This is the upper plate of a robot's wrist. It carries the actuator that swings the head from side to side, rated 8 N·m with peaks of 24. Two a year.

Origin on the swing axis, on the plate's upper face, x forward. The actuator stands on that face: 55 mm across, with a 32 mm pilot 2 mm high, and four M3 threads on a 46 mm circle at 45° to x. Its output passes down through the plate to a yoke that turns 8 mm below the upper face. On the yoke stand two M3 button heads, 1.65 mm high, 29 mm from the axis.

Behind, two side cheeks 6 mm thick and 60 mm apart over their outsides hold the plate from below, with M3 threads at x = −69 and −53, y = ±27. A 3 mm lead rises at x = −56, 13 mm to one side, and another comes down at x = −47, 6 mm to the same side. Keep the mass down, since it hangs at the end of the arm.

With a yoke turning 8 mm below the actuator's face, a 6 mm plate leaves 2 mm of air, but only 0.35 mm over the heads of the yoke's screws, so it can't be thicker. The actuator's screws come up from that side, so their heads are countersunk flush.

I mill it from 6061 plate, from both sides. The 32 mm pilot bore centres the actuator and lets the output through. At the 24 N·m peak each of the four screws carries 24,000 / (4 × 23) = 261 N, which is little for an M3.

The front is a half circle of 30 mm radius round the actuator; the rear runs back 76 mm at the cheeks' full width of 60 mm. Between the cheeks nothing needs support, so a window of 36 × 38 mm saves mass and passes both leads. It leaves strips 11 mm wide over the cheeks for the four screws. Tumbling breaks the edges.

The part in build123d (millimetres):

```python
"""Wrist deck. Z = 0 on its upper face, where the actuator stands, and Z points down."""

from math import cos, radians, sin
from build123d import *

CLEARANCE = {2: 2.4, 2.5: 2.9, 3: 3.4, 4: 4.5, 5: 5.5, 6: 6.6}
LEAD_IN = 0.4
BEARING_6804 = (20, 32, 7)
FLOATING_SEAT = 32.02  # G7, for a 6804 bearing that slides; of the wrist's two plates only the lower one has it, with floor = True
SERVO_PCD = 46
SERVO_PILOT = 32
FLOOR_THICK = 8
WRIST_LINK = 110
WRIST_PLATE = 6
WRIST_HALF = 30
CHEEK_SCREWS = (41, 57)


def cleared(d, depth=None):
    Hole(CLEARANCE[d] / 2, depth)


def sunk_radius(d):
    return 1.12 * d


def sunk(d, depth=None):
    """Countersunk holes for ISO 10642 screws."""
    CounterSinkHole(CLEARANCE[d] / 2, sunk_radius(d), depth, 90)


def seat(d, depth=None):
    """A bore with its lead-in."""
    CounterSinkHole(d / 2, d / 2 + LEAD_IN, depth, 90)


def circle_of(pcd, count, start=0):
    return [(pcd / 2 * cos(a), pcd / 2 * sin(a)) for a in (radians(start + 360 * k / count) for k in range(count))]


def on_top(z, points):
    """Locations on a face that looks up."""
    return Locations([Pos(x, y, z) for x, y in points])


def beneath(z, points):
    """Locations on a face that looks down."""
    return Locations([Pos(x, y, z) * Rot(180, 0, 0) for x, y in points])


def servo_seat(thick):
    """Pilot bore and screws of a wrist actuator."""
    with beneath(0, [(0, 0)]):
        seat(SERVO_PILOT)
    with on_top(thick, circle_of(SERVO_PCD, 4, 45)):
        sunk(3)


def wrist_deck_screws():
    return [(x - WRIST_LINK, way * (WRIST_HALF - WRIST_PLATE / 2)) for x in CHEEK_SCREWS for way in (-1, 1)]


floor = False

back, thick = CHEEK_SCREWS[0] - 7 - WRIST_LINK, FLOOR_THICK if floor else WRIST_PLATE
with BuildPart() as p:
    with BuildSketch():
        Circle(WRIST_HALF)
        Rectangle(-back, 2 * WRIST_HALF, align=(Align.MAX, Align.CENTER))
        with Locations((-50, 0)):
            RectangleRounded(36, 38, 8, mode=Mode.SUBTRACT)
    extrude(amount=thick)
    if floor:
        with on_top(thick, [(0, 0)]):
            seat(FLOATING_SEAT, BEARING_6804[2])
            Hole(14)
    else:
        servo_seat(thick)
    with on_top(thick, wrist_deck_screws()):
        cleared(3)

result = p.part
```
